Between the two side cheeks of a breaker's closing mechanism, a cross bar anchors a pair of steel ties that hold the main shaft down against the toggle. The cheeks' inner faces are 56 apart, and each has a 10.5 hole on the bar's axis, reached from outside. The ties are 5 thick with 18.2 holes; their inner faces must stand 18 apart, centred between the cheeks, because a crank 16 wide swings between their upper ends. At a fault's first peak they pull up with an estimated 4.6 kN each. One bar goes into each breaker, 600 a year.

The bar is a short beam, pulled near its middle and held at both ends. It is turned from S355, which takes the ties' welds, and blackened with them.

It is 56 long, to fit between the cheeks, and 18 in diameter. Each tie's middle is 28 - 11.5 = 16.5 from the cheek, so the bending is 4.6 kN x 16.5 mm = 76 N m. On the section there, bored 8.5 by the tap drill, that makes about 140 MPa.

The middle 18 of the length is 21 across. The ties slide on from both ends and stop at these shoulders, which sets their spacing for welding without a jig and leaves the crank 1 on each side.

Each end is tapped M10, 16 deep, for a bolt through the cheek. Blind holes leave the middle solid. The bolts draw the cheeks against the bar's ends, so it also spaces them.

CAD program (CadQuery, mm):

```python
"""Steady bar."""

import cadquery as cq

COARSE, TAP_DRILL = {3: 0.5, 4: 0.7, 5: 0.8, 6: 1, 8: 1.25, 10: 1.5}, {4: 3.3, 5: 4.2, 6: 5, 8: 6.8, 10: 8.5}
CRANK_T = 16
CHEEK_IN = 28
STEADY_D = 18
STEADY_IN = CRANK_T / 2 + 1


def tapped(d, mouth, end):
    """Blind threads from mouth down to end; the tap drill goes three pitches further."""
    drill_d = TAP_DRILL[d]
    drill_end = end - 3 * COARSE[d]
    return (
        cq.Workplane("XZ")
        .polyline([
            (0, mouth),
            (d / 2, mouth),
            (d / 2, end),
            (drill_d / 2, end),
            (drill_d / 2, drill_end),
            (0, drill_end - 0.3 * drill_d),
        ])
        .close()
        .revolve(360, (0, 0), (0, 1))
    )


bar = cq.Workplane("XY").cylinder(2 * CHEEK_IN, STEADY_D / 2).edges("%CIRCLE").chamfer(0.5)
bar = bar.union(cq.Workplane("XY").cylinder(2 * STEADY_IN, (STEADY_D + 3) / 2))

thread = tapped(10, CHEEK_IN, CHEEK_IN - 16)
bar = bar.cut(thread).cut(thread.mirror("XY"))

result = bar
```
